Where a servo's flat lead leaves the case, something must close the gap and take the pull. Sizes in mm; x runs inward from the wall's outer face, heights from the lead's middle.
- Lead: three wires side by side, 3.9 × 1.3. Its bare end is threaded through from outside before soldering.
- Wall: 1.1 thick, with a notch 5.6 wide. When the case is shut, the notch closes to 1.35 above and below the lead.
- Two prongs inside, centred at x = 2.8, each 1.1 long, with 6.0 between them. They slide down past the part and must locate it before the case is shut.
- A circuit board lies 2.3 below the lead's middle.
- The lead is bent in use, and a 15 N tug must not reach the solder.
- 200,000 a year, dry rooms.

One soft part can seal, guide and grip, so this is moulded in EPDM rubber.

The grip comes from the neck in the wall's notch. It is 3.2 mm high and the shut case leaves 2.7 mm, so it is squeezed by 0.5 mm onto the lead. Until then the 4.0 × 1.3 mm slot lets the lead slide through; a small funnel at the nose helps to thread it. Whether the squeeze holds 15 N is to be tested.

A collar outside, 7.2 × 3.8 mm, and a keeper inside, 8.4 × 3.8 mm, stop the part from moving through the wall. The neck between them is 1.2 mm long for the 1.1 mm wall. Grooves in the keeper's sides leave 6.0 mm between them and take the prongs with 0.1 mm to spare before and behind, so the grommet stays in place while the case is still open.

Outside, a nose 4.3 mm long tapers from 6.3 to 5.4 mm wide, so the lead bends gradually.

The model, in FreeCAD:

```python
"""Grommet. Along x, from the outer face of the end wall; the lead's middle is on the x axis. The neck is drawn before it is squeezed."""

import FreeCAD as App
import Part
from FreeCAD import Vector
from math import radians, sqrt, tan

case_length = 40
case_width = 20
corner_radius, edge_radius = 1.5, 0.2
bottom_seam = 7
top_seam = 23.8
draft_angle = 0.5  # the walls lean by this much
wall = 1.1
lead_in, small_lead_in = 0.3, 0.15
lean = tan(radians(draft_angle))
swell = (top_seam - bottom_seam) * lean
foot_size = (case_length + swell, case_width + swell, corner_radius + swell)  # outline at the bottom seam
pocket_play = 0.1
lead_z = 5.1
collar_width, collar_thickness, nose_length, nose_root, nose_tip = 7.2, 1.4, 4.3, (6.3, 3.2), (5.4, 2.8)
neck_section = (5.4, 3.2)
keeper_width = 8.4
keeper_thickness = 3.2
lead_slot = (4, 1.3)  # the lead slides through until the shut case squeezes the neck
fork_gap, prong_size = 6, (1.1, 0.8)
end_wall_x = -foot_size[0] / 2
neck_length = wall + pocket_play
fork_x = end_wall_x + neck_length + keeper_thickness / 2


def rounded_rectangle(x, width, height, radius):
    """Wire across the x axis, centred on it."""
    y, z = width / 2, height / 2
    v, w = y - radius, z - radius
    d = radius * sqrt(0.5)
    curves = [
        Part.LineSegment(Vector(x, -v, -z), Vector(x, v, -z)),
        Part.Arc(Vector(x, v, -z), Vector(x, v + d, -w - d), Vector(x, y, -w)),
        Part.LineSegment(Vector(x, y, -w), Vector(x, y, w)),
        Part.Arc(Vector(x, y, w), Vector(x, v + d, w + d), Vector(x, v, z)),
        Part.LineSegment(Vector(x, v, z), Vector(x, -v, z)),
        Part.Arc(Vector(x, -v, z), Vector(x, -v - d, w + d), Vector(x, -y, w)),
        Part.LineSegment(Vector(x, -y, w), Vector(x, -y, -w)),
        Part.Arc(Vector(x, -y, -w), Vector(x, -v - d, -w - d), Vector(x, -v, -z)),
    ]
    return Part.Wire([curve.toShape() for curve in curves])


def slot_outline(x, width, height):
    """Wire of a slot with round ends, across the x axis."""
    r = height / 2
    y = width / 2 - r
    curves = [
        Part.LineSegment(Vector(x, -y, -r), Vector(x, y, -r)),
        Part.Arc(Vector(x, y, -r), Vector(x, y + r, 0), Vector(x, y, r)),
        Part.LineSegment(Vector(x, y, r), Vector(x, -y, r)),
        Part.Arc(Vector(x, -y, r), Vector(x, -y - r, 0), Vector(x, -y, -r)),
    ]
    return Part.Wire([curve.toShape() for curve in curves])


def lead_way(beyond=0):
    """The lead's slot through the grommet, with a funnel at the nose."""
    tip, (width, height) = -collar_thickness - nose_length, lead_slot
    sections = []
    for x, flare in ((tip, 2 * small_lead_in), (tip + 2 * lead_in, 0), (neck_length + keeper_thickness + beyond, 0)):
        sections.append(slot_outline(x, width + flare, height + flare))
    return Part.makeLoft(sections, True, True)


collar_height = 2 * (bottom_seam - lead_z)

# Collar, and the keeper behind the wall; their rounded edges lead the wall in between them
plates = []
for x, thickness, width in ((-collar_thickness, collar_thickness, collar_width), (neck_length, keeper_thickness, keeper_width)):
    plate = Part.Face(rounded_rectangle(x, width, collar_height, 0.6)).extrude(Vector(thickness, 0, 0))
    plates.append(plate.makeFillet(0.25, [e for e in plate.Edges if e.BoundBox.XLength < 0.01]))
collar, keeper = plates

nose = Part.makeLoft([
    rounded_rectangle(-collar_thickness, *nose_root, 0.5),
    rounded_rectangle(-collar_thickness - nose_length, *nose_tip, 0.5),
], True, True)
nose = nose.makeFillet(edge_radius, [e for e in nose.Edges if e.BoundBox.XMax < -collar_thickness - nose_length + 0.01])

# Neck in the wall's notch, and the grooves for the fork
neck = Part.Face(rounded_rectangle(0, *neck_section, 0.6)).extrude(Vector(neck_length, 0, 0))
grommet = collar.fuse([nose, neck, keeper]).removeSplitter()

groove_width = prong_size[0] + 2 * pocket_play
for y in (fork_gap / 2, -fork_gap / 2 - keeper_width / 2):
    corner = Vector(fork_x - end_wall_x - groove_width / 2, y, -collar_height)
    grommet = grommet.cut(Part.makeBox(groove_width, keeper_width / 2, 2 * collar_height, corner))
grommet = grommet.cut(lead_way())

result = grommet.removeSplitter()
Part.show(result)
```
